- A hanging point for cameras under a drone's nose; two are used side by side.
- Above: a flat bar, 12 mm wide. An M3 screw projects 7 mm below it and is what holds the peg.
- Below: the payload's own M3 screw, entering by up to 8 mm. The two screws must not meet.
- Load: 4.7 kg on two pegs, doubled on a hard landing, is 46 N each. Allow 23 N sideways at the lower end.
- Customers change payloads often, outdoors.
- 2,000 a year.

Both screws are M3 and lie on one axis, so one thread right through serves them. The peg can then be turned, milled, tapped and parted from stainless steel bar in a single chucking, on a lathe with driven tools.

The two screws need 7 + 8 = 15 mm, and a length of 18 mm keeps their ends 3 mm apart.

The diameter comes from the sideways load. At the lower end, 23 N tries to tip the peg with 23 x 18 = 414 N·mm. An 11 mm face with a 3 mm hole has an area of 88 mm² and a section modulus of 130 mm³, so the upper screw needs 414 x 88 / 130 = 280 N of tension against tipping and 46 N for the payload's pull, about 330 N in all, to keep the joint shut all round. Tightened to 0.6 N·m, an M3 screw gives about 0.6 / (0.2 x 0.003) = 1,000 N. That diameter also stays within the 12 mm bar. The lower rim has a 1 mm chamfer.

The peg must also bear frequent changes of payload. A plain round one gives no grip, so undoing the payload's screw can also unscrew the peg from the bar. It therefore has two flats at its lower end, 8 mm apart and 6 mm high, by which a spanner holds it, and the upper screw is fitted with a drop of thread locker. An M3 thread in aluminium also wears with frequent use, so the peg is of stainless steel 303, which lasts longer, needs no anodising and adds 8 g. A stainless payload screw can seize in it when dry, so that screw needs a little grease.

The model, in FreeCAD:

```python
"""Payload peg, z up from its lower end. Tapped through: the bar's M3 screw holds it from above, a payload is screwed on from below."""

import FreeCAD as App
import Part
from FreeCAD import Vector

PEG_D = 11
PEG_L = 18
FLATS, FLAT_H = 8, 6  # a spanner holds the peg here while the payload's screw is turned


def turned(profile):
    """Revolves a list of (radius, z) about z."""
    points = [Vector(0, radius, z) for radius, z in profile]
    face = Part.Face(Part.makePolygon(points + points[:1]))
    return face.revolve(Vector(0, 0, 0), Vector(0, 0, 1), 360)


r = PEG_D / 2
part = turned([(1.5, 0), (r - 1, 0), (r, 1), (r, PEG_L), (1.5, PEG_L)])
for y in (FLATS / 2, -FLATS / 2 - PEG_D):
    part = part.cut(Part.makeBox(PEG_D, PEG_D, 2 * FLAT_H, Vector(-r, y, -FLAT_H)))

result = part
Part.show(result)
```
